An electronics box on a truck-mounted water cannon gets hosed down, and its lid must keep the water out. Sizes are from the middle of the opening.

The box's rim is 136 × 84 mm outside with 3 mm walls. Lid screws stand at (±62.8, ±36.8), each in a post of 5.2 mm radius. Round each screw the lid has a pad, 6.4 mm across, that bears on the post and sets a gap of 2 mm between lid and rim. A rib on the lid, 112 × 70 mm, reaches into the opening.

The seal has to:
- close that gap all round with light screws in plastic;
- keep water from getting in past the screw holes;
- stand heat, frost and years of weather;
- come as one piece, 1,500 a year.

Small screws in plastic cannot squeeze solid rubber, so this is closed-cell EPDM sponge, die cut from 3 mm sheet. The pads stop the lid at 2 mm, which compresses it by a third however hard the screws are turned.

The ring follows the 3 mm walls. At each corner it swings inside the screw, so a leaking screw hole stays on the wet side. The band there runs from 3.5 to 7 mm from the screw's centre. That leaves 0.3 mm round the pad, so the sponge is never trapped under it, and it stays clear of the lid's rib.

The corners are the weak spot. The post below reaches only 5.2 mm from the screw, so just 1.7 mm of the band is truly pressed there, and only 1.2 mm where the post meets the inside of the wall. A hose test has to confirm it. The corner curves are plain arcs that a steel-rule die can cut.

The model, in FreeCAD:

```python
"""Lid gasket."""

import math
import FreeCAD as App
import Part
from FreeCAD import Vector

WALL = 3
BOX_L = 136
BOX_W = 84
BOX_CORNER = 5.2
LID_GASKET = (3, 2)
BOX_SCREWS = [(x * (BOX_L / 2 - BOX_CORNER), y * (BOX_W / 2 - BOX_CORNER)) for x, y in ((1, 1), (-1, 1), (-1, -1), (1, -1))]


def box_room(height, post=BOX_CORNER):
    """The opening of the box, less its corner posts."""
    length, width = BOX_L - 2 * WALL, BOX_W - 2 * WALL
    room = Part.makeBox(length, width, height, Vector(-length / 2, -width / 2, 0))
    return room.cut([Part.makeCylinder(post, height, Vector(x, y, 0)) for x, y in BOX_SCREWS])


GASKET_BAND = (3.5, 7)

gasket = Part.makeBox(BOX_L, BOX_W, LID_GASKET[0], Vector(-BOX_L / 2, -BOX_W / 2, 0))
gasket = gasket.cut(box_room(LID_GASKET[0], GASKET_BAND[1]))

side = 2 * (BOX_CORNER + GASKET_BAND[0])
corner = Part.makeBox(side, side, LID_GASKET[0], Vector(-side / 2, -side / 2, 0))
upright = [e for e in corner.Edges if e.BoundBox.ZLength > LID_GASKET[0] / 2]
corner = corner.makeFillet(GASKET_BAND[0], upright)
gasket = gasket.cut([
    corner.translated(Vector(x + math.copysign(BOX_CORNER, x), y + math.copysign(BOX_CORNER, y), 0))
    for x, y in BOX_SCREWS
])

result = gasket.removeSplitter()
Part.show(result)
```
